Our carrier looks ahead and behind through two stereo cameras, each behind a 2 mm body panel. Please design the outside plate that guards the camera's front and also holds the camera on. We need 100 a year.

Everything is measured from the middle of the opening. The panel has a slot of 204 × 36 mm with round ends, and 4.5 mm holes at ±117 mm on the long axis. The camera's 3 mm flange lies on the panel's back, with the same two holes. Its front, 202 × 34, stands 2 mm out of the panel. Three lenses, 14 mm across at their tips, sit at −60, 0 and +60 and see 120° across.

There is a flat field of 320 × 100 mm round the opening. Branches brush along it, and it gets rain and mud. No screw heads should show outside, and nuts can be reached only from behind.

The camera stands 2 mm out of the panel, so I make the plate 3 mm thick. Its face is then 1 mm beyond the lenses, and a branch slides over the plate and not over the glass. So small a step doesn't cut into the 120° view, as the slot's ends are 42 mm from the outer lens centres.

The plate is 272 × 82 with 14 mm corners. That covers the panel's slot and holes by a good margin and leaves nothing sharp to catch twigs. Its own slot repeats the panel's 204 × 36.

It is laser-cut from S235 and painted. Two 4 mm holes at ±117 take M4 clinch studs, pressed in from the front. They leave a clean face, and pass through panel and flange to nuts behind, so one pair of studs holds plate and camera together.

CAD program (build123d, mm):

```python
"""Camera plate."""

from build123d import *

SHEET = 2
CAMERA_PLATE = (272, 82, 3)
CAMERA_SLOT = (204, 36)
CAMERA_STUD = 117
CUT = Mode.SUBTRACT


def pierce(plane, places, d, deep=SHEET + 2):
    """Round holes at places on a plane, to that depth on both sides of it."""
    with Locations(plane), Locations(*places):
        Cylinder(d / 2, 2 * deep, mode=CUT)


def corners_of(pitch, at=(0, 0)):
    return sorted({(at[0] + i * pitch[0] / 2, at[1] + j * pitch[1] / 2) for i in (-1, 1) for j in (-1, 1)})


with BuildPart() as plate:
    with BuildSketch():
        RectangleRounded(*CAMERA_PLATE[:2], 14)
        SlotOverall(*CAMERA_SLOT, mode=CUT)
    extrude(amount=CAMERA_PLATE[2])
    pierce(Plane.XY, corners_of((2 * CAMERA_STUD, 0)), 4)

result = plate.part
```
